A motor's rotor is a pack of steel sheets and an axial magnet, bonded on a 19 mm stainless shaft, and this piece backs the pack at its rear end. Measured from the pack's rear face, the 19 mm seat runs on for 3.5 mm to a ball bearing, whose fixed outer ring begins at about 21 mm diameter and must not be touched. The piece carries no torque; it keeps the pack closed while the adhesive cures and should a bond fail, at up to 100 °C and 3,500 rpm, without leading the magnet's flux to the bearing, and 3,000 are needed a year.

Flux rules out ordinary steel so close to a bearing, so the collar is 6061-T6, turned from bar.

It is 2.5 mm thick, which leaves 1 mm to the bearing, and 24 mm outside. The bore is 18.94 mm for a press fit of 0.06 mm. That stretches the ring by 0.06 / 19 = 0.3% and stresses it to about 200 MPa, below the alloy's yield of some 275 MPa. Aluminium grows more than the shaft when warm, but over 80 K this costs only about 0.01 mm of the fit.

Chamfers of 0.3 mm on all edges start the collar on the seat. It needs no groove or thread in the shaft.

CAD program (CadQuery, mm):

```python
"""Rotor collar."""

import cadquery as cq

ROTOR_SEAT_D = 19
COLLAR_D, COLLAR_T = 24, 2.5


def plain_ring(bore, outside, width, edge=0.3):
    return (
        cq.Workplane("XY")
        .circle(outside / 2)
        .circle(bore / 2)
        .extrude(width)
        .edges("%CIRCLE")
        .chamfer(edge)
    )


collar = plain_ring(ROTOR_SEAT_D - 0.06, COLLAR_D, COLLAR_T)

result = collar
```
